In a liquid handler, a gear motor turns a plate holder over by 180°. Design the shaft between them. Distances run rearward from the front face of the bearing block.

- Bearings: two 6800 (10 x 19 x 5 mm), at 2 to 7 and 20 to 25 mm, pressed on from the front by their inner rings. The outer rings begin at a diameter of 13.4 mm.
- Spacers of 10.1 mm bore fill -6 to 2 and 7 to 20 mm.
- Holder's hub: 10 mm blind bore from -22.5 to -6 mm, with an M4 set screw from above at -14. It must slide on by hand.
- Motor: face at 40 mm; shaft 4 mm in diameter and 11 mm long, with a flat facing down. A 5 mm hole in the block gives a key access from below at 34 mm.
- Load: 0.5 kg, centred 75 mm in front of the block (estimate); motor torque up to 1.3 N m, both ways.
- Damp air, ethanol wipes.
- One per machine, 40 machines a year.

Everything on this shaft goes on from the front, so its diameters only grow toward the motor: 9.98 mm in the hub, 10.005 mm under the bearings and 12.5 mm behind them. The nose slides into the hub and through the bearings, and only the seat grips the inner rings. All three are turned on one axis.

The 12.5 mm shoulder backs the rear inner ring and stays clear of the outer one at 13.4 mm. It also leaves 4.25 mm of wall round the motor's 4 mm bore, enough thread for an M4 set screw at 34 mm.

A flat 13 mm long, 4.3 mm from the axis, faces the hub's screw. The torque reverses at each turn, and a screw on a round shaft could slip.

Bending is small: 5 N x 77 mm at the front bearing, on π x 10³/32 = 98 mm³, is 4 MPa. So the choice of steel rests on corrosion and machining. 303 cuts freely, and is passivated for the damp air.

The model, in build123d:

```python
"""Wrist shaft. z runs rearward from the front face of the bearing block, and y runs down, so DOWN points forward here and FRONT points up."""

from build123d import *

DOWN = (0, 0, -1)
FRONT = (0, -1, 0)
CUT = Mode.SUBTRACT
HUB_L = 16
WRIST_GAP = 6
WRIST_L = 40
WRIST_BEARINGS = (2, 20)


def facing(at, way):
    return Plane(origin=at, z_dir=way).location


def on(way, level, points):
    """Places on the face at that level, with their z along way."""
    k = [abs(v) for v in way].index(1)
    return [facing((*p[:k], level, *p[k:]), way) for p in points]


def block(x0, x1, y0, y1, z0, z1, radius=0, mode=Mode.ADD):
    with BuildSketch(Plane.XY.offset(z0)) as plan:
        with Locations(((x0 + x1) / 2, (y0 + y1) / 2)):
            RectangleRounded(abs(x1 - x0), abs(y1 - y0), radius) if radius else Rectangle(abs(x1 - x0), abs(y1 - y0))
    extrude(plan.sketch, z1 - z0, mode=mode)


def rods(d, places, length, mode=Mode.ADD):
    with Locations(*places):
        Cylinder(d / 2, length, align=(Align.CENTER, Align.CENTER, Align.MIN), mode=mode)


def holes(d, places, depth=15):
    rods(d, places, depth, CUT)


def turned(*profile):
    """Revolves (diameter, z) points about z."""
    with BuildSketch(Plane.XZ) as half:
        Polygon(*[(d / 2, z) for d, z in profile], align=None)
    revolve(half.sketch, Axis.Z)


SHAFT_SEAT = 10.005
BEARING_W = 5
SHOULDER = WRIST_BEARINGS[1] + BEARING_W
SHAFT_FLAT, SHAFT_NOSE, SHAFT_FLAT_L = 4.3, -WRIST_GAP - HUB_L, 13

nose, end = SHAFT_NOSE, WRIST_L - 1
with BuildPart() as part:
    turned((0, nose), (9, nose), (9.98, nose + 0.5), (9.98, -0.5), (SHAFT_SEAT, 0), (SHAFT_SEAT, SHOULDER), (12.5, SHOULDER), (12.5, end), (0, end))
    holes(4, on(DOWN, end, [(0, 0)]), 11)
    holes(4, on(FRONT, 7, [(0, WRIST_L - 6)]), 14)
    block(-6, 6, -6, -SHAFT_FLAT, nose, nose + SHAFT_FLAT_L, mode=CUT)

result = part.part
```
